- The long, curved strip of a mitred picture-frame border on a chest's bowed side panel. It runs along the panel's top and bottom edges.
- Datum: the vertical axis of the bow.
- It is glued to the panel's face, at radius 442 mm. The rails above and below have their faces at radius 447.
- It starts 2 mm from the rail's edge.
- It meets upright strips of its own section, centred on spokes 18.15° either side of the panel's middle. The posts' flanks stand about 14.5 mm outside those centre lines, and need a gap of about 2 mm.
- No load but knocks and cleaning. Indoors, painted.
- Eight per chest, 12,000 a year.

The strip is 5 mm thick, which brings its face flush with the rails at radius 447. It is 25 mm wide: uprights of the same width, centred 14.5 mm from the posts, then leave the 2 mm gap asked for.

Bent from one 5 mm strip it would want to spring off the panel, so it is laminated to the curve from two 2.5 mm maple veneers. These are pressed over width, then faced on both edges, because veneers slip and glue squeezes out. The 45° mitres cross the middle of its width at 18.15° either side, with the long edge toward the rail. A 1.5 mm bevel runs along the short edge, on the face, where the border steps down to the panel. The strip is painted.

The model, in FreeCAD:

```python
"""Panel moulding. A border's curved strip, standing on its long edge."""

from math import cos, radians, sin
import FreeCAD as App
import Part
from FreeCAD import Vector

R = 447  # face of rails, borders and shut drawers
POST_ANGLE = 43.5
SIDE_HALF = (90 - POST_ANGLE) / 2
STRIP_W = 25
STRIP_T = 5
STRIP_BEVEL = 1.5
STILE_ANGLE = 5.1  # from a post to the end moulding beside it
FIELD_R = R - STRIP_T
SIDES = (-1, 1)

half = SIDE_HALF

profile = Part.Face(
    Part.makePolygon(
        [
            Vector(FIELD_R, 0, 0),
            Vector(FIELD_R, 0, STRIP_W),
            Vector(R - STRIP_BEVEL, 0, STRIP_W),
            Vector(R, 0, STRIP_W - STRIP_BEVEL),
            Vector(R, 0, 0),
            Vector(FIELD_R, 0, 0),
        ]
    )
)
strip = profile.revolve(Vector(0, 0, 0), Vector(0, 0, 1), 2 * half)
strip = strip.rotated(Vector(0, 0, 0), Vector(0, 0, 1), -90 - half)

# mitres
for s in SIDES:
    a = radians(s * (half - STILE_ANGLE))
    radial = Vector(sin(a), -cos(a), 0)
    normal = Vector(s * cos(a), s * sin(a), 1).normalize()
    mitre = Part.makeBox(2 * STRIP_W, 4 * STRIP_W, 4 * STRIP_W, Vector(-STRIP_W, -2 * STRIP_W, 0))
    mitre.Placement = App.Placement(
        Vector(R * sin(a), -R * cos(a), STRIP_W / 2),
        App.Rotation(radial, normal.cross(radial), normal, "ZXY"),
    )
    strip = strip.cut(mitre)

result = strip
Part.show(result)
```
